Four small clamps hold the oven's control panel to its sheet-metal housing from behind. At each clamp a 2.9 × 13 mm screw passes through the clamp and the 1.6 mm circuit board into a boss on the plastic bezel. Tightening it must draw the bezel against the housing and seat the board on the boss.

Measure from the screw's axis, outward to the panel's nearer side, and from the board's rear face. The board ends 5 mm outward. The housing's opening ends at 5.5 mm, and the sheet's rear face lies 7.8 mm forward. On the sheet's front, the bezel's rim bears from 7.5 to 9.5 mm. The housing's side wall is 22.5 mm outward. Inward, another screw's head begins at 7.2 mm.

The place is dry, and only finger pressure on the keys loads the panel. We need 4,000 clamps a year.

One screw has to press on two surfaces 7.8 mm apart in height, so the clamp is a strap with a short heel and a long toe. The heel stands on the board. The toe passes the board's edge with 3.5 mm to spare and reaches the housing's sheet.

The toe lands 8.5 to 9.5 mm from the screw, right behind the bezel's rim, so the sheet is pinched and not bent. The heel's middle is 5 mm from the screw and the toe's 9 mm, so the toe gets 5 / 14 = 36% of the screw's pull. A heel further in would raise that share, but the neighbouring screw head leaves only 1.7 mm.

The bridge's top is 5.5 mm above the board. That leaves 13 − 5.5 − 1.6 = 5.9 mm of screw in the boss, two diameters.

The strap is 1 mm galvanised steel, 10 mm wide, which needs no coating in a dry place. It is laser-cut and formed over a mandrel, as the heel is short for a press brake.

The part in build123d (millimetres):

```python
"""Bezel clamp. A strap clamp: its heel stands on the board, and its screw draws its toe against the housing."""

from itertools import pairwise
from build123d import *

T = 1
SMALL_CLEAR = 3.2
BOARD_T = 1.6
BOARD_SINK = 7.2
CLAMP_H = 5.5


def front(y):
    return Plane.XZ.offset(-y)


def fold(plane, points, t, length, radius=None):
    """Sheet folded square along the points, its metal on their left; the inside radius is one thickness unless given."""
    radius, line = radius or t, [Vector(p) for p in points]
    normals = [Vector(), *((b - a).normalized().rotate(Axis.Z, 90) for a, b in pairwise(line)), Vector()]
    back = [p + (a + b) * t for p, (a, b) in zip(line, pairwise(normals))]
    with BuildSketch(plane) as section:
        Polygon(*line, *back[::-1], align=None)
        for k in range(1, len(line) - 1):
            outside, inside = (line[k], back[k]) if normals[k].cross(normals[k + 1]).Z > 0 else (back[k], line[k])
            fillet(section.vertices().sort_by_distance(inside)[0], radius)
            fillet(section.vertices().sort_by_distance(outside)[0], radius + t)
    extrude(section.sketch, amount=length, dir=plane.z_dir)


with BuildPart() as clamp:
    fold(front(5), [(9.5, T - BOARD_SINK - BOARD_T), (9.5, CLAMP_H), (-5.5, CLAMP_H), (-5.5, 0)], T, 10)
    Hole(SMALL_CLEAR / 2)

result = clamp.part
```
